Design the upper floor of a small robot's body, which ties four pillars together and carries the controller board above, two battery cells (about 94 g) below and an upright face plate in front. Measured from its centre, x to the robot's left and y to the rear, M3 screws come at (±26.8, ±29.7) for the pillars, at (26.5, −18.5), (26.5, 9.4), (−25.5, −23) and (−24.5, 23.5) for the board, and at (±9.75, 0) for the cell holder; the face plate, 2.7 to 3.3 mm thick, stands across at y = −34.3 on two 10 mm tabs at x = ±15 with an M3 screw between them. Servo leads, 3.6 mm wide with 7.6 x 2.5 mm plugs already fitted, must pass through near both sides and stay there; 3,000 are needed a year, for indoor use.

A flat plate does all of this, so it is 3 mm acrylic cut by laser, with ten 3.2 mm holes for pillars, board and holder and one more for the face.

The outline is a 90 mm circle, which leaves 3.4 mm outside the pillar holes, cut flat in front at y = −38.5. The face's slots are 10.25 x 3.4 mm, so the thickest sheet still enters. The strip in front of them is only 2.5 mm wide and is the place to watch in a fall.

For the leads I use a keyhole on each side. A plug measures 8.0 mm across its corners and passes the 9.5 mm round end at x = ±25.5. A ribbon can then slide outwards into a 4.2 mm slit, which keeps it at the side. The slit stops 3.5 mm short of the edge, so the rim stays closed.

The part in CadQuery (millimetres):

```python
"""Upper deck."""

import math
import cadquery as cq

T, SHEET_TOL = 3, 0.3                   # extruded acrylic sheet, 2.7 to 3.3 by ISO 7823-2
PLAY = 0.25                             # of a tab along its slot
SLOT_T = T + SHEET_TOL + 0.1            # takes the thickest sheet
M3_HOLE = 3.2
LEFT, RIGHT = 1, -1
SIDES = (LEFT, RIGHT)
DECK_D, UPPER_DECK_FRONT, DECK_BLEND = 90, -38.5, 10
PILLAR_CIRCLE, PILLAR_ANGLE = 80, 48
PILLARS = [(i * PILLAR_CIRCLE / 2 * math.cos(math.radians(PILLAR_ANGLE)), j * PILLAR_CIRCLE / 2 * math.sin(math.radians(PILLAR_ANGLE)))
           for j in (-1, 1) for i in SIDES]
KEYHOLE_X, KEYHOLE_D, SLIT_END, SLIT_W = 25.5, 9.5, 41.5, 4.2      # a servo plug passes the round end
FACE_Y = -34.3
FACE_TABS = (15, 10)
CELL_X = 9.75
SHIELD_HOLES = [(26.5, -18.5), (26.5, 9.4), (-25.5, -23), (-24.5, 23.5)]


def tab_slots(offset, width):
    """The two slots and the screw hole that take a T-slot joint."""
    return (
        cq.Workplane("XY")
        .pushPoints([(-offset, 0), (offset, 0)])
        .rect(width + PLAY, SLOT_T)
        .pushPoints([(0, 0)])
        .circle(M3_HOLE / 2)
        .extrude(T, both=True)
    )


plate = (
    cq.Workplane("XY")
    .cylinder(T, DECK_D / 2)
    .cut(cq.Workplane("XY").box(DECK_D, DECK_D, 2 * T).translate((0, UPPER_DECK_FRONT - DECK_D / 2, 0)))
    .edges("|Z").edges("<Y").fillet(DECK_BLEND)
    .cut(tab_slots(*FACE_TABS).translate((0, FACE_Y, 0)))
)

result = (
    plate
    .faces(">Z").workplane(origin=(0, 0, 0))
    .rarray(2 * KEYHOLE_X, 1, 2, 1)
    .hole(KEYHOLE_D)
    .rarray(KEYHOLE_X + SLIT_END, 1, 2, 1)
    .slot2D(SLIT_END - KEYHOLE_X, SLIT_W)
    .cutThruAll()
    .pushPoints([*PILLARS, *SHIELD_HOLES, (-CELL_X, 0), (CELL_X, 0)])
    .hole(M3_HOLE)
)
```
